Five nylon fingertips of a robotic hand together have to hold a 1.7 kg object by friction, each pressing with only about 5 N, and they need a gripping face. Seen from the side, the surface to be covered runs flat for 5.8 mm from its rear edge, bends through 67° on a 6 mm radius, and runs straight for another 8 mm; it is 12 mm wide. Use is indoors and dry, the face will wear and be renewed by the user, and 125 a year are needed for new hands.

Each tip must hold 16.7 / 5 = 3.3 N with 5 N of pressure, so the friction has to reach 0.67. Bare nylon won't give that; I count on about 0.7 from NBR rubber, which leaves little margin and has to be tested.

A strip cut from 1 mm sheet is enough. It is as wide as the fingertip, 12 mm, and about 20 mm long when flat. The cut strip is held warm over a form of the fingertip's radius until it takes some set, so it pulls less at the bend once it is bonded on.

It covers the flat, the whole bend and 7 mm of the straight front, so it grips both in a wrap and in a pinch. It ends 1 mm short of the front surface's edge.

CAD program (CadQuery, mm):

```python
"""Tip pad. A strip of white rubber, bonded round the fingertip.

x runs forward along the finger, y toward its back, z across; the covered surface's rear edge lies at x = 2.4, y = -9.8.
"""

import math
import cadquery as cq

CAM_R = 6.5
CAM_X = 4.5
HALF = CAM_X + CAM_R
GAP, PLATE = 4, 4
SIDE = GAP / 2 + PLATE
NOSE = [(HALF, 3.6), (10.7, -2), (8, -6.8), (2.4, -8.5)]  # the pad uses only the last point's x, its rear edge
PAD_CENTRE, PAD_R, PAD_TURN, PAD_FRONT, PAD_T = (8.2, -3.8), 6, 67, 7, 1


def polar(radius, degrees, centre=(0, 0)):
    return (centre[0] + radius * math.cos(math.radians(degrees)), centre[1] + radius * math.sin(math.radians(degrees)))


def pad_line(out, front):
    """The points of a fingertip's pad face, or of a line that lies so far outside it: rear, arc's start, middle and end, front."""
    r, (x, y) = PAD_R + out, PAD_CENTRE
    corner = polar(r, PAD_TURN - 90, PAD_CENTRE)
    middle = polar(r, PAD_TURN / 2 - 90, PAD_CENTRE)
    return (NOSE[-1][0], y - r), (x, y - r), middle, corner, polar(front, PAD_TURN, corner)


inner, outer = pad_line(0, PAD_FRONT), pad_line(PAD_T, PAD_FRONT)
pad = (
    cq.Workplane("XY")
    .moveTo(*inner[0])
    .lineTo(*inner[1])
    .threePointArc(inner[2], inner[3])
    .lineTo(*inner[4])
    .lineTo(*outer[4])
    .lineTo(*outer[3])
    .threePointArc(outer[2], outer[1])
    .lineTo(*outer[0])
    .close()
    .extrude(SIDE, both=True)
)

result = pad
```
